- Holds a touch screen in the chest of a robot, from inside.
- Datum: the middle of the chest's outer face, where the screen's front frame rests.
- The screen's frame is 212 × 138 mm. Its body, 190 × 120, passes through a window of 192 × 122 and ends 30 mm behind the datum plane.
- Screen's back: two M4 threads, 9 mm deep, 40 mm left and right of the middle. A plug, 18 × 7 mm, sits 45 mm to one side and 42 below the middle, and must stay free.
- The chest wall is formed plastic, 3.1 mm thick on average, and varies by half a millimetre. It must not be drilled or marked.
- Load: a 20 N pull on the frame, and the screen's own 0.67 kg.
- Indoors, out of sight. One per robot, 100 robots a year.

With no holes allowed in the chest, the screen has to clamp itself. A U-shaped yoke is screwed to its back, and its two legs press on the wall from inside, so the wall is gripped between them and the frame.

- The legs stand 100 mm from the middle, just outside the window.
- They end 6.3 mm behind the face. That leaves 3.2 mm for rubber feet, which are 4 mm thick when free. The feet keep touching on any wall of 2.3 mm or more, which covers the scatter.
- The web lies flat on the screen's back, so the screws cannot overload the wall.
- It is 40 mm wide and so stays 18 mm clear of the plug.
- 1.5 mm steel is enough: half of a 20 N pull, 60 mm from the screw, makes 600 N mm over 15 mm³, or 40 MPa. Clamping on the thickest wall bends those 60 mm by less than 1.3 mm, which adds about 170 MPa at most. The steel yields at 235.

It is laser-cut, folded twice and zinc plated, since nobody sees it.

The model, in CadQuery:

```python
"""Screen yoke. Draws the screen against the chest wall, on rubber feet that take up the formed wall's scatter; in the screen's own axes."""

import cadquery as cq

CLEAR = {3: 3.4, 4: 4.5, 5: 5.5, 6: 6.6}  # ISO 273 clearance holes
BODY_WALL = 3.1  # sheet of 4.5, formed over a raised tool: the inside holds its size, and this is the mean wall
WINDOW_W = 192
YOKE_T = 1.5
YOKE_W = 40
YOKE_SCREW = 40
SCREEN_BODY = (190, 120, 30)
YOKE_X, YOKE_PAD = WINDOW_W / 2 + 4, (4, 3.2)  # rubber foot: free and squeezed
YOKE_FOOT = BODY_WALL + YOKE_PAD[1]


def block(width, bottom, radius):
    """A block from bottom up to the feet, with its two lower long edges rounded."""
    return (
        cq.Workplane("XY", origin=(0, 0, bottom))
        .box(width, YOKE_W, -YOKE_FOOT - bottom, centered=(True, True, False))
        .edges("|Y and <Z")
        .fillet(radius)
    )


# a bent strip, with an inside radius of one thickness
outer = block(2 * YOKE_X + YOKE_T, -SCREEN_BODY[2] - YOKE_T, 2 * YOKE_T)
inner = block(2 * YOKE_X - YOKE_T, -SCREEN_BODY[2], YOKE_T)

result = (
    outer.cut(inner)
    .faces("<Z")
    .workplane(origin=(0, 0, 0))
    .pushPoints([(YOKE_SCREW, 0), (-YOKE_SCREW, 0)])
    .hole(CLEAR[4])
)
```
